- Floor and both long walls of a control box that lies on a gantry's base with its door on top.
- Datum: middle of the underside.
- Supports: two flat bars with M6 threads on a 210 × 342 mm rectangle. The same screws hold the mounting plate inside.
- Door: 300 × 400 mm outside, 1.5 mm sheet, with 20 mm lips that hang outside the walls. Its sponge seal, 283 × 385 mm outside and 5 wide, needs a flat seat at height 195.6. The lock's tongue hooks under that seat.
- Mounting plate: 260 × 362 mm, goes in from above with its switchgear, about 5 kg.
- Cables leave through the left wall: thirteen M12 glands and one M16, with nuts 17 and 22 mm across flats.
- A hinge leaf is welded to the right wall, which also takes an M5 earth stud.
- Separate end walls are welded in. 100 a year, indoors.

One blank of 1.5 mm DC01 folds into floor, walls and two inward rims, so only the end walls need welded seams. At 100 a year, laser and press brake beat any drawn box. Mild steel welds easily, and powder coat goes on after welding.

The shell is 293 × 395 mm, which leaves 2 mm between each long wall and the door's lip. The rims are 14 mm wide. The seal lies on them 5 mm from the outer edge and 4 mm from the inner, and the tongue catches underneath. The opening between them is 265 mm, so the 260 mm mounting plate drops through.

Most gland holes form a 35 mm grid, which leaves about 15 mm between the corners of neighbouring nuts for a spanner. The mains and earth glands stand apart from it. The floor has four 6.6 mm holes for the support screws, and the right wall a 5 mm hole for the earth stud.

The part in CadQuery (millimetres):

```python
"""Box shell."""

import cadquery as cq

BEARER_X = 105
BOX_HEIGHT = 200
BOX_T = 1.5
GASKET_T = 4
GASKET_SQUEEZE = 1.1
SHELL_SIZE = (293, 395)
SHELL_RIM = 14
SHELL_HEIGHT = BOX_HEIGHT - BOX_T - GASKET_T + GASKET_SQUEEZE
SHELL_STUD_AT = (-170, 30)
STUD_D = 5
AXIS_GLANDS_AT = [(y, z) for y in (20, 55, 90) for z in (70, 105, 140)]
CAMERA_GLAND_AT, HOST_GLAND_AT, GUARD_GLAND_AT, EARTH_GLAND_AT, MAINS_GLAND_AT = (-15, 70), (-15, 105), (-15, 140), (141, 70), (141, 105)
GLANDS_AT = [*AXIS_GLANDS_AT, CAMERA_GLAND_AT, HOST_GLAND_AT, GUARD_GLAND_AT, EARTH_GLAND_AT]
BOX_SCREW_Y = 171
CLEARANCE = {3: 3.4, 4: 4.5, 5: 5.5, 6: 6.6, 8: 9}

t, half, top = BOX_T, SHELL_SIZE[0] / 2, SHELL_HEIGHT
length = SHELL_SIZE[1]

cavity = (
    cq.Workplane("XY", origin=(0, 0, t))
    .box(2 * (half - t), length, top - 2 * t, centered=(True, True, False))
    .edges("|Y")
    .fillet(t)
)
opening = cq.Workplane("XY", origin=(0, 0, top / 2)).box(
    2 * (half - SHELL_RIM), length, top / 2, centered=(True, True, False)
)
screw_holes = (
    cq.Workplane("XY")
    .rarray(2 * BEARER_X, 2 * BOX_SCREW_Y, 2, 2)
    .circle(CLEARANCE[6] / 2)
    .extrude(t)
)
gland_side = cq.Workplane("YZ", origin=(-half, 0, 0))
gland_holes = gland_side.pushPoints(GLANDS_AT).circle(12.3 / 2).extrude(t)
mains_hole = cq.Workplane("YZ", origin=(-half, 0, 0)).pushPoints([MAINS_GLAND_AT]).circle(16.3 / 2).extrude(t)
stud_hole = cq.Workplane("YZ", origin=(half - t, 0, 0)).pushPoints([SHELL_STUD_AT]).circle(STUD_D / 2).extrude(t)

shell = (
    cq.Workplane("XY")
    .box(2 * half, length, top, centered=(True, True, False))
    .edges("|Y")
    .fillet(2 * t)
    .cut(cavity)
    .cut(opening)
    .cut(screw_holes)
    .cut(gland_holes)
    .cut(mains_hole)
    .cut(stud_hole)
)

result = shell
```
